- Main deck of a camera quadcopter; it joins four arms, the upper body and the electronics.
- Datum: centre of the board bay, y aft.
- Four arms, 7 mm thick, lie under it. M3 screws pass at (±20, ±41) and (±18.6, ±27). A second plate, 3 mm thick, closes the arms from below.
- M3 standoffs stand at (±15.7, -85.5), (±20, ±41) and (±16, 105).
- Boards mount on 30.5 and 20 mm squares with M3 about (0, 0). At (0, 72) the 30.5 square takes M3 and the 20 square M2.
- Two upright camera plates, 2.5 mm thick, stand at x ±10.75, with tabs at y -94 to -88 and -74 to -68.
- Each rotor lifts 26.5 N at (±173.4, ±138.5).
- Outdoor use, dry. Low mass matters.
- 2,000 a year.

The rotors bend the body about its middle with 2 × 26.5 × 138.5 = 7,340 N mm. The two plates lie 10 mm apart, centre to centre, so this one carries about 734 N. I rout it from 3 mm 7075-T6, which is stiff and strong for its mass.

Three windows, at nose, waist and tail, take out metal between the hole patterns. At the waist they leave two strips 4.5 mm wide: 734 / (2 × 4.5 × 3) = 27 MPa, so the lightening is safe.

The outline is about 210 mm long and just under 50 mm wide. It swells around the arm screws and narrows beside the boards. Window corners have radii of 1.6 mm or more, for a 3 mm cutter.

The tab slots are 2.7 x 6.2 mm, with 0.1 mm of play on every side. Their corners are relieved so that square tabs seat fully.

CAD program (CadQuery, mm):

```python
"""Lower plate."""

import cadquery as cq

SIDES = (1, -1)
CORNERS = [(-1, -1), (-1, 1), (1, 1), (1, -1)]
M2_HOLE, M3_HOLE = 2.2, 3.2
LOWER_T = 3
CHEEK_T = 2.5
FRONT_POST, MID_POST, REAR_POST = (15.7, -85.5), (20, 41), (16, 105)
ROOT_SCREW = (18.6, 27)
STACK, SMALL_STACK, VTX_Y = 30.5, 20, 72  # the standard 30.5 and 20 mm board squares
TAB_PLAY, RELIEF_R = 0.1, 0.85
LOWER_TABS = [(-94, -88), (-74, -68)]
LOWER_HALF = [(6, -97.5, 4), (11, -100, 3), (21.5, -86, 6), (16.4, -79, 3), (18, -50, 4), (25, -44, 4), (24.5, -27, 4), (20, -19, 3), (20, -12.4, 2), (17, -9.5, 2),
              (17, 9.5, 2), (20, 12.4, 2), (20, 19, 3), (24.5, 27, 4), (25, 44, 4), (19, 49, 3), (19, 60, 3), (14.5, 65, 3), (14.5, 79, 3), (19, 84, 3), (19, 91, 3),
              (17, 96, 4), (22, 104, 5), (18, 111, 4), (9, 110, 3), (5, 108, 3)]
NOSE_WINDOW = [(6.8, -89, 3), (6.8, -65, 2), (9, -62, 2), (9, -45, 3)]
WAIST_WINDOW = [(12.5, 6.5, 2), (6.5, 6.5, 2.5), (6.5, 13.5, 2.2), (11, 13.5, 2), (11, 25, 3), (5, 31, 3)]
TAIL_WINDOW = [(11, 49, 3), (11, 59, 1.8), (7, 59, 2), (7, 65, 1.6), (10.5, 65, 1.6), (10.5, 79, 1.6), (7, 79, 1.6), (7, 85, 2), (11, 85, 1.8), (11, 95, 3)]
CAMERA_W = 19


def rounded(corners):
    """A plate through corners (x, y, radius)."""
    points = [(x, y) for x, y, _ in corners]
    sketch = cq.Sketch().polygon(points + points[:1])
    for x, y, radius in corners:
        sketch = sketch.reset().vertices(cq.selectors.NearestToPointSelector((x, y, 0))).fillet(radius)
    return cq.Workplane("XY").placeSketch(sketch.reset()).extrude(LOWER_T)


def symmetric(half):
    return rounded(half + [(-x, y, r) for x, y, r in reversed(half)])


def pair(x, y):
    return [(side * x, y) for side in SIDES]


def four(x, y, about=0):
    return [(u * x, about + v * y) for u, v in CORNERS]


def both_ends(quarter):
    return symmetric([(x, -y, r) for x, y, r in reversed(quarter)] + quarter)


POSTS = pair(*FRONT_POST) + four(*MID_POST) + pair(*REAR_POST)
STACK_HOLES, VTX_HOLES = four(STACK / 2, STACK / 2), four(STACK / 2, STACK / 2, VTX_Y)
CHEEK_X = (CAMERA_W + CHEEK_T) / 2


def cut_tab_slots(plate, tabs):
    """Slots for the camera plates' tabs, with their corners relieved."""
    width = CHEEK_T + 2 * TAB_PLAY
    for start, end in tabs:
        length = end - start + 2 * TAB_PLAY
        centres = pair(CHEEK_X, (start + end) / 2)
        reliefs = [(x + dx, y + dy) for x, y in centres for dx, dy in four((width - RELIEF_R) / 2, (length - RELIEF_R) / 2)]
        plate = (
            plate.pushPoints(centres).rect(width, length).cutBlind(LOWER_T)
            .pushPoints(reliefs).circle(RELIEF_R).cutBlind(LOWER_T)
        )
    return plate


plate = (
    symmetric(LOWER_HALF)
    .cut(symmetric(NOSE_WINDOW))
    .cut(both_ends(WAIST_WINDOW))
    .cut(symmetric(TAIL_WINDOW))
    .pushPoints(POSTS + four(*ROOT_SCREW) + STACK_HOLES + VTX_HOLES + four(SMALL_STACK / 2, SMALL_STACK / 2))
    .circle(M3_HOLE / 2)
    .cutBlind(LOWER_T)
    .pushPoints(four(SMALL_STACK / 2, SMALL_STACK / 2, VTX_Y))
    .circle(M2_HOLE / 2)
    .cutBlind(LOWER_T)
)

result = cut_tab_slots(plate, LOWER_TABS)
```
